A lever is needed to disengage a cart's wheel drive by hand. Two per cart sit on the left and right gearmotors, joined by a cross bar that someone lifts; 40 a year.

Datum is the clutch spindle's axis, x forward and z up. The spindle ends in a 9.8 mm square, 2.8 mm long, with a washer and M6 screw to clamp the lever. The cross bar's M6 screw is at x = 100, z = 18. Lifting turns the lever 20 degrees.

A frame rail crosses above, from x = 47.5 to 72.5, with its underside at z = 48. A 12 mm inductive switch faces the lever's side at x = 68, z = 0. It must be covered with the lever down and clear with it raised.

Assume a 100 N pull on one lever alone.

The frame rail decides the outline. A straight 18 mm wide lever from spindle to bar would rise to about z = 53 under the rail's front edge, and hit it. So the arm runs level for 82 mm, then cranks up at 45 degrees to the bar. Raised, it passes the rail's lower front corner by about 4 mm.

It is laser-cut from 3 mm stainless 304, slightly thicker than the 2.8 mm square is long, so the washer clamps the arm and not the spindle. The square hole is 10 mm, in a 24 mm eye. The bar's hole is 6.6 mm.

A 100 N pull at 100 mm gives 10 N m, and the 3 x 18 mm section sees at most 62 MPa. The same width covers the 12 mm switch. Raised, the arm's lower edge is about 15 mm above the switch's axis.

Being flat, one part serves both sides.

The model, in FreeCAD:

```python
"""Release arm. Cranked by 45 degrees, to pass under the frame rail.

Drawn flat, with the origin on the spindle's axis: X is forward, Y is the brief's z (up), and Z runs along the spindle.
"""

import math
import FreeCAD as App
import Part
from FreeCAD import Vector

SPINDLE_SQUARE = 10
RELEASE_THICK = 3
RELEASE_WIDTH = 18
RELEASE_EYE = 24
RELEASE_REACH = 100
RELEASE_RISE = 18
CLEAR = {3: 3.4, 4: 4.5, 5: 5.5, 6: 6.6, 8: 9}  # ISO 273 medium

elbow = RELEASE_REACH - RELEASE_RISE
r = RELEASE_WIDTH / 2
d = r * math.sqrt(0.5)
eye_x = math.sqrt((RELEASE_EYE / 2) ** 2 - r ** 2)  # where the arm's sides leave the eye
bend = math.radians(22.5)  # half the crank

p1 = Vector(eye_x, -r, 0)
p2 = Vector(elbow, -r, 0)
p3 = Vector(elbow + d, -d, 0)
p4 = Vector(RELEASE_REACH + d, RELEASE_RISE - d, 0)
p5 = Vector(RELEASE_REACH - d, RELEASE_RISE + d, 0)
p6 = Vector(elbow - r * math.tan(bend), r, 0)
p7 = Vector(eye_x, r, 0)

outline = Part.Wire([
    Part.LineSegment(p1, p2).toShape(),
    Part.Arc(p2, Vector(elbow + r * math.sin(bend), -r * math.cos(bend), 0), p3).toShape(),
    Part.LineSegment(p3, p4).toShape(),
    Part.Arc(p4, Vector(RELEASE_REACH + d, RELEASE_RISE + d, 0), p5).toShape(),
    Part.LineSegment(p5, p6).toShape(),
    Part.LineSegment(p6, p7).toShape(),
    Part.Arc(p7, Vector(-RELEASE_EYE / 2, 0, 0), p1).toShape(),
])
arm = Part.Face(outline).extrude(Vector(0, 0, RELEASE_THICK))

square = Part.makeBox(
    SPINDLE_SQUARE, SPINDLE_SQUARE, RELEASE_THICK + 2,
    Vector(-SPINDLE_SQUARE / 2, -SPINDLE_SQUARE / 2, -1),
)
hole = Part.makeCylinder(CLEAR[6] / 2, RELEASE_THICK + 2, Vector(RELEASE_REACH, RELEASE_RISE, -1))
arm = arm.cut(square).cut(hole)

result = arm
Part.show(result)
```
